A robot's rubber track is tightened by sliding its idler axle along the side wall. This part lets a fitter push the axle by thumb and then holds it. Datum: the axle's nominal centre on the wall's outer face, x toward the robot's middle, z away from the wall; mm.

- The M6 axle bolt passes through and clamps this part to the wall.
- The axle moves from x −5 to x 10.
- A second bolt, M5 with a cup head 13 across and a 5.2 square neck, stays in the wall at x 41. No spanner reaches its head.
- The thumb pushes toward −x with up to 50 N.
- A wheel turns at z 19 and beyond.
- It must hold 150 N along x once clamped.
- Dry outdoor use, 300 a year.

An L of 2.5 mm aluminium 5052 does the whole job: a flat strip against the wall with a tab bent up for the thumb. It is laser-cut, bent once and tumbled to take off the sharp edges.

The strip is 22 mm wide and rounded about the axle. The M6 bolt has a plain 6.6 mm hole, so axle and bracket move together. The M5 bolt stays put while the bracket slides past it, so its slot is 15 mm of travel plus 5.8 mm, or 20.8 mm long. At 5.8 mm wide it also keeps the square neck from turning.

The tab's back is 60 mm from the axle. With the axle fully out, the cup head still ends 2.5 mm before the bend. The tab is 15 mm high and leaves 4 mm to the wheel. A 50 N push at its tip gives about 50 × 13.75 / 16.9 = 41 MPa in the strip beside the slot, its weakest section, well below yield.

The model, in CadQuery:

```python
"""Tension bracket. With both nuts eased, the thumb pushes it out with 3 to 5 kgf and holds it there while they are tightened. It is set right when 100 g
on the middle of the upper run sink that 3.5 to 4.5 below a straight edge: 11 to 16 N in each run, so that neither goes slack in a turn."""

import cadquery as cq

M6_CLEAR = 6.6
TRAY_SHEET = 2.5  # also the inside radius of its bends
TENSION_IN, TENSION_OUT = 10, 5  # inward to fit the track, outward for its scatter and stretch
TENSION_WIDTH = 22
TENSION_REACH = 60  # from the axle to the back of the thumb tab
TENSION_TAB = 15
TENSION_TAB_R = 4
TENSION_BOLT_GAP = 41  # from the axle to the clamp bolt: inside the wall, a socket reaches its nut between a deck post and a battery
CLAMP_SQUARE = 5.8  # holds the neck of a DIN 603 M5 bolt, whose head no spanner reaches behind the wheel


def tension_holes(depth):
    slot = (
        cq.Workplane("XY")
        .box(TENSION_IN + TENSION_OUT + CLAMP_SQUARE, CLAMP_SQUARE, depth, centered=(True, True, False))
        .edges("|Z")
        .fillet(0.5)
        .translate((TENSION_BOLT_GAP - (TENSION_IN - TENSION_OUT) / 2, 0, 0))
    )
    return cq.Workplane("XY").circle(M6_CLEAR / 2).extrude(depth).union(slot)


t = TRAY_SHEET
bracket = (
    cq.Workplane("XZ")
    .moveTo(0, 0)
    .lineTo(TENSION_REACH - 2 * t, 0)
    .tangentArcPoint((TENSION_REACH, 2 * t), relative=False)
    .lineTo(TENSION_REACH, TENSION_TAB)
    .lineTo(TENSION_REACH - t, TENSION_TAB)
    .lineTo(TENSION_REACH - t, 2 * t)
    .tangentArcPoint((TENSION_REACH - 2 * t, t), relative=False)
    .lineTo(0, t)
    .close()
    .extrude(TENSION_WIDTH / 2, both=True)
    .edges("|X")
    .edges(">Z")
    .fillet(TENSION_TAB_R)
)
bracket = bracket.union(cq.Workplane("XY").circle(TENSION_WIDTH / 2).extrude(t))
bracket = bracket.cut(tension_holes(t))

result = bracket
```
